To let a light fork count at least 16 steps in each turn of a robot's wheel, a disc is pushed by hand on the inner end of the drive shaft, which turns at 197 rpm, and must stay there by itself. The shaft end is 5.4 mm round with flats 3.7 apart at a shoulder, from which it runs 6.1 mm and tapers by 0.6° a side; the corners beside its flats are rounded to 0.5 mm. Taking that shoulder as zero and outward as positive, the chassis plate above, 11.25 mm from the axis, has a round-ended window 16 mm long that is open from -0.5 to 4.5 mm, and nuts beside the disc begin 18.9 mm from the axis; it is an indoor product that needs 40,000 discs a year.

Twenty slots give four counts more than asked. On a 26 mm disc, slots 4.5 mm long and 1.2 wide lie between radii of 7 and 11.5 mm, with bars at least 1 mm wide between them and a closed 1.5 mm rim outside that protects them.

The radius of 13 mm clears the nuts by 5.9 mm. At the plate's underside the disc is 13 mm across, so the window's round ends leave about 1.1 mm at its corners. The disc is 2 mm thick and lies from 1 to 3 mm off the shoulder, in the middle of the window.

Black ABS blocks the light and has enough spring for the fit. The socket tapers as the shaft does. Its flats are 3.62 mm apart at the shoulder, 0.08 under the shaft's, while its round sides have a little play, so a hand can push it on. A 9 mm hub gives the grip 3 mm of length. All slots run straight through, so the mould opens without slides.

The model, in CadQuery:

```python
"""Encoder disc. Its outer face is at z = 0 and the shaft's shoulder at z = -3, with +z outward."""

import math

import cadquery as cq

DRAFT, LEAD_IN = 0.6, 0.3
SHAFT_D = 5.4
SHAFT_FLATS = 3.7
SHAFT_EDGE = 0.5
GRIP = (SHAFT_D + 0.05, SHAFT_FLATS - 0.08)  # the TT wheel socket: it springs on the flats, which draws its round sides in; a hand pushes it on
DISC_D, DISC_T, DISC_HUB_D, DISC_HUB_L, DISC_RIM, DISC_SLOTS, DISC_SLOT = 26, 2, 9, 3, 1.5, 20, (4.5, 1.2)


def flatted(diameter, flats):
    """A circle with two flats, which face along y."""
    r, y = diameter / 2, flats / 2
    x = math.sqrt(r**2 - y**2)
    outline = (
        cq.Workplane("XY")
        .moveTo(x, -y)
        .threePointArc((r, 0), (x, y))
        .lineTo(-x, y)
        .threePointArc((-r, 0), (-x, -y))
        .close()
    )
    return cq.Sketch().face(outline.val())


def shaft_flats(shoulder_z, length, size=(SHAFT_D, SHAFT_FLATS)):
    """The flatted end of a TT gear motor's shaft, or a socket for it, from its shoulder along +z."""
    section = flatted(*size).vertices().fillet(SHAFT_EDGE).reset()
    return cq.Workplane("XY", origin=(0, 0, shoulder_z)).placeSketch(section).extrude(length, taper=DRAFT)


hub = cq.Workplane("XY").circle(DISC_HUB_D / 2).extrude(-DISC_HUB_L)
slots = (
    cq.Workplane("XY")
    .polarArray(DISC_D / 2 - DISC_RIM - DISC_SLOT[0] / 2, 0, 360, DISC_SLOTS)
    .rect(*DISC_SLOT)
    .extrude(-DISC_T)
)

# The corner between the hub and the disc
hub_root = cq.selectors.BoxSelector(
    (-DISC_HUB_D, -DISC_HUB_D, -DISC_T - 0.1), (DISC_HUB_D, DISC_HUB_D, -DISC_T + 0.1), boundingbox=True
)
# The edges of the bore in the hub's end face
mouth = cq.selectors.BoxSelector(
    (-SHAFT_D / 2 - 0.5, -SHAFT_D / 2 - 0.5, -DISC_HUB_L - 0.1),
    (SHAFT_D / 2 + 0.5, SHAFT_D / 2 + 0.5, -DISC_HUB_L + 0.1),
    boundingbox=True,
)

result = (
    cq.Workplane("XY")
    .circle(DISC_D / 2)
    .extrude(-DISC_T)
    .union(hub)
    .edges(hub_root)
    .fillet(DISC_T / 4)
    .cut(slots)
    .cut(shaft_flats(-DISC_HUB_L, DISC_HUB_L, GRIP))
    .edges(mouth)
    .chamfer(LEAD_IN)
)
```
